The white housing of a benchtop instrument needs its two upper rear corners closed. The upright wall is 1.5 mm steel bent to an outside radius of 15 mm. The roof, also 1.5 mm steel, rolls over with an outside radius of 5 mm and is cut away 15 x 15 mm at each corner. Take the wall radius's upright axis as datum, with z = 0 at the wall's top edge. The roof's upper face is at z = 12. The corner must run on from the roof, and on the left from the wall too, with no visible joint after grinding. On the right the wall is a removable panel that stops 0.4 mm short. It carries only knocks. We need 120 a year.

The outside follows from the neighbours: a quarter of a 15 mm radius cylinder, 12 mm high, with its top edge rounded to 5 mm. Sheet would have to be drawn to this double curve, and 120 a year don't pay for a press tool. I mill the cap from S235, which welds to the steel sheets and takes the same powder coat.

It is hollowed from below to a radius of 12 mm and a depth of 9 mm, which leaves 3 mm at side and top. Where the outer rounding comes nearest to the square inner corner, about 2.2 mm remains. That is still more than the 1.5 mm sheet, so the seams can be ground flush without the cap becoming the thin spot. The hollow is concentric with the outside and open below, so a plain end mill reaches all of it.

The part in build123d (millimetres):

```python
"""Rear corner cap."""

from build123d import *

RISES = (Align.CENTER, Align.CENTER, Align.MIN)
CUT = Mode.SUBTRACT
SHEET = 1.5
CORNER_R, EDGE_R, ROOF_LIP = 15, 5, 12


def block(x0, x1, y0, y1, z0, z1, mode=Mode.ADD):
    with Locations(((x0 + x1) / 2, (y0 + y1) / 2, (z0 + z1) / 2)):
        Box(abs(x1 - x0), abs(y1 - y0), abs(z1 - z0), mode=mode)


with BuildPart() as cap:
    Cylinder(CORNER_R, ROOF_LIP, align=RISES)
    fillet(cap.edges().group_by(Axis.Z)[-1], EDGE_R)
    Cylinder(CORNER_R - 2 * SHEET, ROOF_LIP - 2 * SHEET, align=RISES, mode=CUT)
    block(0, CORNER_R + 1, 0, CORNER_R + 1, 0, ROOF_LIP, Mode.INTERSECT)

result = cap.part
```
